On a pool robot's trolley, one part joins base, post and axle. Datum: where the post's axis meets the floor; x across, y rearward, z along the post, mm.

- Base: meets this part at y 0 with six M5 bolts at (±155, 66), (±100, 66), (±42, 52). Its own ribs end there at x ±27 and ±57, among others.
- Load: the robot, 100 N, stands 240 in front of that face.
- Post: 94 × 30 profile centred on x 0, y 0, from z 100 up; screws at (±20, 135) and (±20, 305).
- Axle: Ø12 at y 80, z 86, right across. The wheels' hubs begin at x ±187.2, their tyres at ±191.
- Rear cover: closes the back along a plane through the axle that leans forward by 0.15 per mm of height; six 4.8 screws at (±172, 140), (±158, 245), (±85, 322).
- It stands wet.

Yearly need: 5,000.

The robot bends the joint at the base with 100 N × 0.24 m = 24 N m. This part is therefore a deep, ribbed shell. PP is cheap and unharmed by pool water, and injection moulding gives the ribs for nothing at this volume.

The wall is 3.5 mm. Upright ribs at x ±27 and ±57 carry on from the base's own ribs. Those at ±57, and a further pair at ±130, run on up beside the post. Two rows of cross ribs, at z 56 and 76, brace the front wall beside the upper bolts.

A channel in the front takes the rear half of the post, 15 mm deep, so the post is held sideways as well as screwed.

The back is cut along the cover's plane, through the axle's centre. Each part then has half of the 12.1 mm bore, and the axle is laid in and trapped without any long drilling. Six bosses take the cover's screws. At the axle the shell is 373 mm wide and clears each wheel's hub by 0.5 mm; at its widest, 375 mm, it clears the tyres by 3 mm.

Seven 6 mm holes at y 10 drain the shell, one in each bay between the upright ribs: at x 0, ±42, ±93 and ±155. The post leans forward by 7°, so the floor falls toward the front wall and without holes keeps nearly 0.1 l of water below the cover's joint. The cross ribs fall the same way and keep nearly 0.02 l more. Each hole is therefore drilled from below, in one pass, through the floor and the cross ribs above it.

The model, in CadQuery:

```python
"""Caddy housing."""

import math
import cadquery as cq

CADDY_WALL = 3.5
BASE_BOLTS = [(s * x, z) for x, z in ((155, 66), (100, 66), (42, 52)) for s in (1, -1)]
BASE_RIBS = (27, 57, 84, 116, 139, 171)
POST_W = 94
POST_DEPTH = 30
POST_Z = (100, 729)
POST_SCREWS = [(x, z) for x in (-20, 20) for z in (135, 305)]
HOUSING_HALF = [(186, 30, 20), (189, 185, 200), (166, 308, 70), (70, 346, 220)]  # x, z, radius
HOUSING_RIBS = [(BASE_RIBS[0], POST_Z[0] - 1, 28), (BASE_RIBS[1], 360, 40), (130, 360, 40)]  # x, top, depth; the first two go on from the base's ribs to the post
SHOULDER_RIBS = range(62, 150, 7)  # x
AXLE_AT = (80, 86)
AXLE_D = 12
HOUSING_SLOPE = 0.15
BACK_SCREWS = [(s * x, z) for x, z in ((172, 140), (158, 245), (85, 322)) for s in (1, -1)]
FLOOR_DRAINS = [(x, 10) for x in (-155, -93, -42, 0, 42, 93, 155)]  # x, y; one in each bay between the upright ribs
FLOOR_DRAIN_D = 6
ALONG_Y = cq.Plane((0, 0, 0), (-1, 0, 0), (0, 1, 0))  # sketch plane: (-x, z)
BOTH = (1, -1)


def tan(degrees):
    return math.tan(math.radians(degrees))


def rect(u0, u1, v0, v1, r=0):
    return [(u0, v0, r), (u1, v0, r), (u1, v1, r), (u0, v1, r)]


def mirrored(half):
    """The whole of an outline from its right half, listed from the bottom up."""
    return half + [(-u, v, r) for u, v, r in reversed(half) if u]


def outline(corners, at=0, inset=0):
    """A closed wire through convex, counter-clockwise corners (u, v, radius), moved in by inset, at y = at."""
    points = [cq.Vector(u, v, 0) for u, v, _ in corners]
    path = cq.Workplane(ALONG_Y).workplane(offset=at)
    for k, (_, _, r) in enumerate(corners):
        a = (points[k] - points[k - 1]).normalized()
        b = (points[(k + 1) % len(points)] - points[k]).normalized()
        turn = a.getAngle(b)
        p = points[k] + cq.Vector(0, 0, 1).cross(a + b) * (inset / (1 + a.dot(b)))
        r = r - inset if r else 0
        leg = r * math.tan(turn / 2)
        start = p - a * leg
        path = path.lineTo(start.x, start.y) if k else path.moveTo(start.x, start.y)
        if r:
            middle = p + (b - a).normalized() * (r / math.cos(turn / 2) - r)
            end = p + b * leg
            path = path.threePointArc((middle.x, middle.y), (end.x, end.y))
    return path.close().val()


def prism(corners, start, end, draft, inset=0):
    """An outline drawn along y from start to end, narrowing by the draft."""
    far_inset = inset + abs(end - start) * tan(draft)
    return cq.Solid.makeLoft([outline(corners, start, inset), outline(corners, end, far_inset)], True)


def pin(at, d, start, end, draft=0):
    """A round pin or hole along y, d across at its start."""
    base, length = ALONG_Y.toWorldCoords((*at, start)), abs(end - start)
    way = ALONG_Y.zDir * math.copysign(1, end - start)
    if draft:
        return cq.Solid.makeCone(d / 2, d / 2 - length * tan(draft), length, base, way)
    return cq.Solid.makeCylinder(d / 2, length, base, way)


def pilot(d):
    """Core hole for a thread-forming screw."""
    return round(0.8 * d, 1)


def housing_joint(z):
    """The housing's joint is a plane through the axle that leans forward."""
    return AXLE_AT[0] - (z - AXLE_AT[1]) * HOUSING_SLOPE


def behind_joint():
    return (
        cq.Workplane("YZ")
        .polyline([(housing_joint(-50), -50), (300, -50), (300, 420), (housing_joint(420), 420)])
        .close()
        .extrude(260, both=True)
    )


def axle_bore():
    return cq.Workplane("YZ").center(*AXLE_AT).circle((AXLE_D + 0.1) / 2).extrude(200, both=True)


def housing_skin(wall=0):
    channel = prism(rect(-POST_W / 2 - 0.6, POST_W / 2 + 0.6, POST_Z[0], 400, 1), POST_DEPTH / 2 + wall, -5, -2, -wall)  # channel for the post
    return (
        cq.Workplane(obj=prism(mirrored(HOUSING_HALF), 95 + wall, wall, 2, wall))
        .faces("<Y")
        .edges()
        .fillet(10 - wall)
        .cut(channel)
    )


def shoulder_ribs():
    """Fine ribs across the top of the rim, from behind its rounded edge to the joint."""
    proud = cq.Workplane(obj=prism(mirrored(HOUSING_HALF), 95, 14, 2, -0.9)).cut(prism(mirrored(HOUSING_HALF), 96, 13, 2, 1))
    ribs = cq.Compound.makeCompound([prism(rect(x - 1.6, x + 1.6, 250, 360), 90, 10, 0.6) for x in SHOULDER_RIBS])
    return proud.intersect(ribs).mirror("YZ", union=True)


bosses = [pin(at, 9.6, housing_joint(at[1]) + 3, 0, -0.5) for at in BACK_SCREWS]
bosses += [prism(rect(s * x - 1.3, s * x + 1.3, 20, top), 0, depth, 0.6) for s in BOTH for x, top, depth in HOUSING_RIBS]
bosses += [prism(rect(x0, x1, z - 1.3, z + 1.3), 0, 26, 0.6) for x0, x1, z in ((-195, -BASE_RIBS[1], 56), (BASE_RIBS[1], 195, 56), (-195, 195, 76))]  # beside the base's bolts
cavity = housing_skin(CADDY_WALL).cut(cq.Workplane().add(bosses))

screw_holes = [pin(at, 4.6, -1, housing_joint(at[1]) - 22, 0.3) for at in BACK_SCREWS]
screw_holes += [pin(at, pilot(4.8), housing_joint(at[1]) - 19, 100) for at in BACK_SCREWS]
bolt_holes = cq.Workplane(ALONG_Y).workplane(offset=-1).pushPoints(BASE_BOLTS + POST_SCREWS).circle(5.4 / 2).extrude(21)
drains = cq.Workplane("XY", origin=(0, 0, 20)).pushPoints(FLOOR_DRAINS).circle(FLOOR_DRAIN_D / 2).extrude(60)  # up through the floor and the cross ribs

result = (
    housing_skin()
    .cut(cavity)
    .union(shoulder_ribs())
    .cut(behind_joint())
    .cut(axle_bore())
    .cut(cq.Workplane().add(screw_holes))
    .cut(bolt_holes)
    .cut(drains)
)
```
